All cables enter a robot arm through a box behind its base. Datum: the base's rear face x = 0 (x rearwards), the arm's middle plane y = 0 (y to the arm's left, seen facing forward), the table z = 0.

- Base: opening y ±49, z 22 to 154, to be enclosed.
- Rear: open, closed by a flat lid. Six M4 screws run from lid to base inside the box, at (y, z) = (±46, 152), (±46, 104), (−46, 22), (22, 22).
- Sockets: one on each side, mounting faces at y ±55, centred at x 28, z 64. Flange 43 × 93, cut-out 35 × 60, M4 threads 32 × 83 apart.
- Air ports: two M10 × 1 at y −55, x 28, z 121 and 140.
- Top: battery case 34 square at x 28, y 0, M3 threads 32 × 62 apart; an M5 earth thread at y 44.
- Room: z 5 to 165, x to 100.
- Sealant spills around it; 50 a year.

What is asked for is a frame: open to the base, open to the lid, with four walls that carry connectors. Rectangular tube would be that already, but 110 × 150 × 4 is no stock size, and 50 boxes a year take only 2.8 m of it, too little to pay for an extrusion die. So the frame is milled in one piece from 6061-T6 plate, without corner joints to seal. Its inner corners have a radius of 6, for a 12 mm cutter that works 28 mm deep from each end. A radius of 1 would take a 2 mm cutter, far too slender for that depth. The screws clear the corners by 3 mm. Windows and threads are then milled in.

The sockets' faces fix the width of 110. At 150 high, from z 12 to 162, it surrounds the base's opening and keeps the six screws inside, 3 mm or more from the walls. These screws clamp it between lid and base, so its ends need no holes. The 56 mm of depth leave 6.5 beyond each edge of the 43 mm flanges.

The wall is 4 thick, which gives an M4 screw nearly six turns of thread, so connectors need no nuts inside. The battery case drops through a 35 mm square opening in the top. Powder coating protects the outside from spills. The threads are masked, and so is a spot 12 mm across round the earth thread: its ring terminal needs bare metal.

The part in build123d (millimetres):

```python
"""Connector box. X = 0 is the arm's turning axis and X runs forward, so that the brief's x is -147 - X; Y and Z are as in the brief."""

import math
from types import SimpleNamespace as Sizes
from build123d import *

BASE_REAR = -147
BOX_W = 110
BOX_H = 150
BOX_L = 56
BOX_Z = 87
BOX_WALL = 4
SOCKET_Z, SOCKET_WINDOW, SOCKET_HOLES = 64, (35, 60), (32, 83)  # heavy-duty housing of size 10 B
CASE_W = 34
CASE_HOLES = (32, 62)
X, Y, Z = Vector(1, 0, 0), Vector(0, 1, 0), Vector(0, 0, 1)
CUT = Mode.SUBTRACT
PITCH = {3: 0.5, 4: 0.7, 5: 0.8, 6: 1, 8: 1.25, 10: 1.5, 12: 1.75}
POINT = math.tan(math.radians(20))


def corners(w, h, centre=(0, 0)):
    return [(centre[0] + i * w / 2, centre[1] + j * h / 2) for i, j in ((-1, -1), (1, -1), (1, 1), (-1, 1))]


def at_y(y, spots):
    return [Vector(x, y, z) for x, z in spots]


def at_z(z, spots):
    return [Vector(x, y, z) for x, y in spots]


def tapped(points, out, m, thread, sink=0, pitch=None, lead=0.3):
    pitch = pitch or PITCH[m]
    return Sizes(points=points, out=out, d=round(m - pitch + 0.01, 1), depth=round(thread + 2 * pitch, 1), sink=sink, flat=False, ream=False, lead=lead, m=m, thread=thread, pitch=pitch)


def outline(points, r=0, holes=()):
    with BuildSketch() as sketch:
        with BuildLine():
            Polyline(*points, close=True)
        make_face()
        if r:
            fillet(sketch.vertices(), r)
        for hole in holes:
            add(hole, mode=CUT)
    return sketch.sketch


def rounded(w, h, r, centre=(0, 0)):
    with BuildSketch() as sketch:
        with Locations(centre):
            RectangleRounded(w, h, r) if r else Rectangle(w, h)
    return sketch.sketch


def along_x(sketch, x0, x1, mode=Mode.ADD):
    extrude(Plane.YZ.offset(x0) * sketch, x1 - x0, dir=X, mode=mode)


def along_y(sketch, y0, y1, mode=Mode.ADD):
    extrude(Plane.XZ.offset(-y0) * sketch, y1 - y0, dir=Y, mode=mode)


def along_z(sketch, z0, z1, mode=Mode.ADD):
    extrude(Plane.XY.offset(z0) * sketch, z1 - z0, dir=Z, mode=mode)


def turned(profile, mode=Mode.ADD):
    """A profile of (radius, height) revolved about Z."""
    revolve(Plane.XZ * outline(profile), Axis.Z, mode=mode)


def lathed(profile):
    with BuildPart() as piece:
        turned(profile)
    return piece.part


def drill(groups):
    cutters = []
    for h in groups:
        r, top = h.d / 2, (h.m or h.d) / 2
        mouth = [(h.sink / 2 + h.lead, h.lead), (top, top - h.sink / 2)] if h.sink else [(top, h.lead)]
        thread = [(top, -h.thread), (r, -h.thread)] if h.m else []
        cutter = lathed([(0, h.lead), *mouth, *thread, (r, -h.depth), (0, -h.depth - (0 if h.flat else r * POINT))])
        cutters += [Plane(p, z_dir=h.out) * cutter for p in h.points]
    if cutters:
        add(cutters, mode=CUT)


SOCKET_AT = (BASE_REAR - BOX_L / 2, SOCKET_Z)
CASE_AT = (BASE_REAR - BOX_L / 2, 0)
BOX_TOP = BOX_Z + BOX_H / 2
BOX_HOLES = [tapped(at_y(-BOX_W / 2, corners(*SOCKET_HOLES, SOCKET_AT)), -Y, 4, BOX_WALL + 1.5), tapped(at_y(-BOX_W / 2, [(SOCKET_AT[0], z) for z in (121, 140)]), -Y, 10, BOX_WALL + 2, pitch=1),
             tapped(at_y(BOX_W / 2, corners(*SOCKET_HOLES, SOCKET_AT)), Y, 4, BOX_WALL + 1.5), tapped(at_z(BOX_TOP, [(CASE_AT[0], 44)]), Z, 5, BOX_WALL + 2),
             tapped(at_z(BOX_TOP, corners(*CASE_HOLES, CASE_AT)), Z, 3, BOX_WALL + 1)]

with BuildPart() as box:
    along_x(rounded(BOX_W, BOX_H, BOX_WALL + 1, (0, BOX_Z)), BASE_REAR - BOX_L, BASE_REAR)
    along_x(rounded(BOX_W - 2 * BOX_WALL, BOX_H - 2 * BOX_WALL, 6, (0, BOX_Z)), BASE_REAR - BOX_L, BASE_REAR, CUT)  # corners for a 12 mm cutter from both ends
    along_y(rounded(*SOCKET_WINDOW, 4, SOCKET_AT), -BOX_W / 2, BOX_W / 2, CUT)
    along_z(rounded(CASE_W + 1, CASE_W + 1, 4, CASE_AT), BOX_TOP - BOX_WALL, BOX_TOP, CUT)
    drill(BOX_HOLES)

result = box.part
```
